- Roof of a quadcopter: it carries the battery pack and ties eight standoffs together.
- Datum: frame middle, x toward the tail, mm. Standoffs with M3 threads stand at (-111.5, ±18.5), (-34, ±28), (33, ±26) and (96, ±16.5).
- The pack, up to 60 wide, is held by two 20 mm straps that pass round this part between x = -34 and 33. Screw ends stand 4 mm below its underside there.
- Two battery leads, 4.2 across, rise side by side at x = 95, y = ±2.3, and must come free when this part is lifted.
- A camera at x = -99 looks forward and up to 40 degrees upward from below.
- An action camera's mount may be bolted on near the nose.
- Load: 117 N downward from the pack in a full-thrust climb.
- Outdoor use, 10,000 a year.

The 117 N acts between standoffs 67 mm apart. Taken as a central load it gives 117 x 67 / 4 = 1,960 N mm. The narrowest section there has 23 mm of metal, so a 2 mm plate sees about 130 MPa, well inside what 7075-T6 bears.

The plate is pierced and blanked in a die, then tumbled, which breaks the edges that straps and leads may rub on, and anodised.

The sides run straight at y = ±21 for 43.5 mm, a recess that keeps both straps from sliding. A notch of 9.5 mm radius, open to the rear, lets the leads out. A hollow of 17.8 mm radius at the nose clears the camera's upward view. Twelve slanted vents take out nearly 5 g. Five holes of about 4 mm near the nose serve the action camera's mount.

The part in FreeCAD (millimetres):

```python
"""Top plate."""

import math
import FreeCAD as App
import Part
from FreeCAD import Vector

SIDES = (-1, 1)  # left, right
PLATE_T = 2
NOSE_POST = (-111.5, 18.5)
FRONT_POST = (-34, 28)
REAR_POST = (33, 26)
TAIL_POST = (96, 16.5)
M3_HOLE = 3.2
BOSS_R = 4.8  # outline round the front and rear standoffs' screw holes
END_R = 4.2
CORNER_R = 1.3
TOP_OUTLINE = [
    (93.5, 0, -9.5), (*TAIL_POST, END_R), (89.5, 16.7, 4), (78, 24.6, -8), (48.5, 26.6, -10), (*REAR_POST, BOSS_R),
    (22, 27, -6), (-21.5, 28, -7), (*FRONT_POST, BOSS_R), (-43, 25, -4), (-54, 25, -4), (-64.5, 31, 5.4), (-80, 28.7, -5.2),
    (-92, 27.6, 4.6), (-98, 22.5, 8), (*NOSE_POST, END_R), (-96.5, 16, -3.8), (-95, 0, -17.8)]
TOP_HOLES = [(-93, 26.5, 4), (-64.5, 31, 4.2), (-68.5, 0, 4)]  # x, y, d: action camera mount
TOP_WINDOWS = [[(-74, 17), (-73.5, 7.5), (-69.5, 6.5), (-64.5, 11.5), (-70, 17)], [(-59.5, 10), (-46.5, 10), (-38, 15.3), (-57, 15.3)]]
TOP_MIDDLE = [(-62, -4.6), (-49.5, -5.2), (-53, 0), (-49.5, 5.2), (-62, 4.6)]
VENT_PITCH = 20.2
VENT_W = 8.4
VENT_LEAN = 7.4
FRONT_VENTS = (-36, 5, 14.5)  # x of the first, y from, y to
REAR_VENTS = (24, 3.5, 11.2)
VENTS_IN_ROW = 3


def both(*places):
    """Each place on the left and on the right."""
    return [(x, side * y) for x, y in places for side in SIDES]


def mirrored(half):
    return half + [(x, -y, r) for x, y, r in reversed(half) if y]


def taut(circles):
    """The face inside a line drawn counter-clockwise round the circles."""
    pairs = list(zip(circles, circles[1:] + circles[:1]))
    ways = [math.atan2(b[1] - a[1], b[0] - a[0]) + math.asin((a[2] - b[2]) / math.dist(a[:2], b[:2])) for a, b in pairs]
    touch = lambda c, way: Vector(c[0] + c[2] * math.sin(way), c[1] - c[2] * math.cos(way), 0)
    edges = []
    for (a, b), before, way in zip(pairs, ways[-1:] + ways, ways):
        hand = math.copysign(1, a[2])
        wrap = hand * (hand * (way - before) % math.tau)
        edges.append(Part.Arc(touch(a, before), touch(a, before + wrap / 2), touch(a, way)).toShape())
        edges.append(Part.LineSegment(touch(a, way), touch(b, way)).toShape())
    return Part.Face(Part.Wire(edges))


def window(corners, radius=CORNER_R):
    """The face inside the corners, each rounded to the radius."""
    points = [Vector(x, y, 0) for x, y in corners]
    arcs = []
    for before, p, after in zip(points[-1:] + points, points, points[1:] + points[:1]):
        u = (before - p).normalize()
        v = (after - p).normalize()
        half = u.getAngle(v) / 2
        reach = radius / math.tan(half)
        middle = (u + v).normalize() * (radius / math.sin(half) - radius)
        arcs.append((p + u * reach, p + middle, p + v * reach))
    edges = []
    for arc, following in zip(arcs, arcs[1:] + arcs[:1]):
        edges.append(Part.Arc(*arc).toShape())
        edges.append(Part.LineSegment(arc[2], following[0]).toShape())
    return Part.Face(Part.Wire(edges))


def window_pair(corners):
    return [window([(x, side * y) for x, y in corners]) for side in SIDES]


def vents():
    """The slanted slots of the top plate, in pairs from nose to tail."""
    rows = [(x + k * VENT_PITCH, y0, y1) for x, y0, y1 in (FRONT_VENTS, REAR_VENTS) for k in range(VENTS_IN_ROW)]
    return [face for x, y0, y1 in rows for face in window_pair([(x, y0), (x + VENT_W, y0), (x + VENT_W + VENT_LEAN, y1), (x + VENT_LEAN, y1)])]


plate = taut(mirrored(TOP_OUTLINE)).extrude(Vector(0, 0, PLATE_T))

windows = [*vents(), window(TOP_MIDDLE), *(face for w in TOP_WINDOWS for face in window_pair(w))]
cuts = [face.extrude(Vector(0, 0, PLATE_T)) for face in windows]
for x, y, d in TOP_HOLES:
    for px, py in set(both((x, y))):
        cuts.append(Part.makeCylinder(d / 2, PLATE_T, Vector(px, py, 0)))
for x, y in both(NOSE_POST, FRONT_POST, REAR_POST, TAIL_POST):
    cuts.append(Part.makeCylinder(M3_HOLE / 2, PLATE_T, Vector(x, y, 0)))

result = plate.cut(cuts)
Part.show(result)
```
